This part carries a robot joint's output, 212 N m at worst, from its gear to the next link; 75 are needed a year. Heights are from the link's end face: below it the link has a 98 mm socket 13 mm deep, with eight radial M4 clearance holes at −6 (first at 22.5°) and slots for 5 mm dowels at −4, at 90° and 225°. Above it, the gear's turning ring, 85 mm across, rests at +6 with sixteen M4 threads on a 77 mm circle (first at 11.25°), while fixed gear parts begin at +10 outside that ring and at +7 inside it, and a fixed 104 mm lip seal runs on this part from +1.5 to +5. It also holds a 37 mm rotor bearing from −1 to +6 over a 1 mm spring, and the foot of a 20 mm cable tube, bored 17 mm, that ends at −8.

The gear, bearing, seal and socket must share one axis, so I turn the part from 6061, with drilling and tapping to follow. A 97.97 mm spigot, 12 mm long, enters the link. Above it a 104 mm collar stops on the link's face and runs in the seal. Bare 6061 has only about 95 HB, where a lip seal wants 45 HRC, some 420 HB: grit under the lip would groove it until it leaks. So I have the collar's rim hard-anodised 0.05 mm thick and polished, with the other faces masked to keep their fits and threads. Half the film's thickness grows outward, so the rim is turned to 103.95 mm and finishes at 104.

An 85.04 mm recess centres the gear, and its rim ends at +9, 1 mm short of the fixed parts above it. The recess's floor, at +6, clears those inside the ring by as much. Inside are stepped seats for the bearing, its spring and the bonded tube.

Sixteen M4 screws pass up from below with their heads sunk, leaving 8 mm of metal under each. At 212 N m each one's share is 212,000 / 38.5 / 16 = 344 N. The radial threads and dowel holes run midway between these screws. In line with them, the radial threads would break into the counterbores.

The model, in FreeCAD:

```python
"""Large output flange. z = 0 is 6 mm below the link's end face, and +z points to the gear."""

import FreeCAD as App
import Part
from FreeCAD import Vector

LEAD = 0.5
SLIP, RING_PLAY = 0.04, 0.03  # play of a pilot in its bore, and of a link's spigot in its socket
SNUG = 0.02
PITCH = {2: 0.4, 2.5: 0.45, 3: 0.5, 4: 0.7, 5: 0.8, 6: 1, 6.35: 0.907, 8: 1.25}
CLEAR = {2: 2.4, 2.5: 2.9, 3: 3.4, 4: 4.5, 5: 5.5, 6: 6.6, 8: 8.5}
POINT, REAM_STOCK = 0.3, 0.2  # the length of a 118 degree drill's point, times its diameter, and what a drill leaves for the reamer


class LARGE_RING:
    neck = 110  # under the band
    socket = 98
    lip = 6  # the neck's end face
    spigot = 12
    screw = 4
    screw_length = 12
    screws = 8
    screw_z = 0
    pin = 5  # twice as long as thick, and half of it in the spigot
    pin_z = 2


PIN_ANGLES = (90, 225)
SINK = 0.2  # the radial screws' heads lie this far under the neck's surface


class LARGE:
    ring = LARGE_RING
    # lip ring between housing and output flange
    collar, collar_top = 104, 11
    # strain-wave gear with crossed-roller bearing, and its two bolt circles
    gear_face, gear_foot = 12, 16
    spline_d = 85
    gear_screw = 4
    flange_circle, flange_screws, flange_web = 77, 16, 8
    # rotor bearings, hollow shaft and cable tube
    bearing_d, bearing_width = 37, 7
    tube_d, tube_bore, dish = 20, 17, 3


SPRING_GAP = 1
FLIP = App.Placement(Vector(), App.Rotation(Vector(1, 0, 0), 180))


def section(*corners):
    """Half the section of a round piece, from corners (diameter, z). A third number chamfers the corner."""
    points = [Vector(d / 2, 0, z) for d, z, *_ in corners]
    outline = []
    for k, corner in enumerate(corners):
        point = points[k]
        if len(corner) == 3:
            size = corner[2]
            for neighbour in (points[k - 1], points[(k + 1) % len(points)]):
                outline.append(point + (neighbour - point).normalize() * size)
        else:
            outline.append(point)
    return Part.Face(Part.makePolygon(outline + outline[:1]))


def drill(part, places, d, depth):
    """Holes that go in against each place's z."""
    hole = Part.makeCylinder(d / 2, depth, Vector(0, 0, -depth))
    return part.cut([hole.transformed(place.toMatrix()) for place in places])


def tap(part, places, thread, depth):
    """Blind tapped holes, drilled three pitches deeper than the thread."""
    part = drill(part, places, thread, depth)
    return drill(part, places, thread - PITCH[thread], depth + 3 * PITCH[thread])


def turn(angle):
    return App.Placement(Vector(), App.Rotation(Vector(0, 0, 1), angle))


def bolt_circle(count, d, z, start):
    return [turn(start + 360 * k / count) * App.Placement(Vector(d / 2, 0, z), App.Rotation()) for k in range(count)]


def radial(angle, radius, z):
    """A place on a round wall, with its z pointing outward."""
    return turn(angle) * App.Placement(Vector(radius, 0, z), App.Rotation(Vector(0, 1, 0), 90))


def ring_seats(ring, d):
    """The places of a ring's radial screws, on the diameter d."""
    return [radial((k + 0.5) * 360 / ring.screws, d / 2, ring.screw_z) for k in range(ring.screws)]


def pin_seats(ring):
    """Where a ring's dowels enter the spigot."""
    return [radial(angle, ring.socket / 2, ring.pin_z) for angle in PIN_ANGLES]


def pin_holes(part, ring):
    """Reamed; they end in the drill's point."""
    d, under = ring.pin - SNUG, ring.pin - REAM_STOCK
    half = section((0, 1), (d, 1), (d, -ring.pin), (under, -ring.pin), (0, -ring.pin - POINT * under))
    hole = half.revolve(Vector(), Vector(0, 0, 1), 360)
    return part.cut([hole.transformed(seat.toMatrix()) for seat in pin_seats(ring)])


def ring_thread(ring):
    """How deep the radial threads go into a spigot."""
    return ring.screw_length + SINK - (ring.neck - ring.socket) / 2 + 1.5 * PITCH[ring.screw]


def front_bearing_z(s):
    return s.gear_face - s.bearing_width


def flange_seats(s, z):
    """The ring's radial screws lie midway between two of them."""
    return [p * FLIP for p in bolt_circle(s.flange_screws, s.flange_circle, z, 180 / s.ring.screws - 180 / s.flange_screws)]


s = LARGE

ring = s.ring
foot, pocket = ring.lip - ring.spigot, front_bearing_z(s) - SPRING_GAP
tube_foot = foot + s.dish + 1
pilot, dish_d = s.gear_foot - 1, s.flange_circle - 3 * s.gear_screw - 3
# The collar's rim is drawn finished: turned to 103.95, hard-anodised 0.05 thick and polished for the lip seal. All other faces are masked.
profile = section(
    (s.tube_bore, foot + s.dish, 0.3), (dish_d - 2 * s.dish, foot + s.dish), (dish_d, foot), (ring.socket - RING_PLAY, foot, LEAD), (ring.socket - RING_PLAY, ring.lip),
    (s.collar, ring.lip, 0.3), (s.collar, s.collar_top, 0.3), (s.spline_d + 6, s.collar_top), (s.spline_d + 6, pilot), (s.spline_d + SLIP, pilot, LEAD),
    (s.spline_d + SLIP, s.gear_face), (s.bearing_d + SNUG, s.gear_face, LEAD), (s.bearing_d + SNUG, pocket), (s.tube_d + SLIP, pocket, 0.3),
    (s.tube_d + SLIP, tube_foot), (s.tube_bore, tube_foot))
part = profile.revolve(Vector(), Vector(0, 0, 1), 360)
part = drill(part, flange_seats(s, foot), CLEAR[s.gear_screw], s.gear_face - foot)
part = drill(part, flange_seats(s, foot), 2 * s.gear_screw, s.gear_face - s.flange_web - foot)
part = tap(part, ring_seats(ring, ring.socket), ring.screw, ring_thread(ring))
part = pin_holes(part, ring)

result = part
Part.show(result)
```
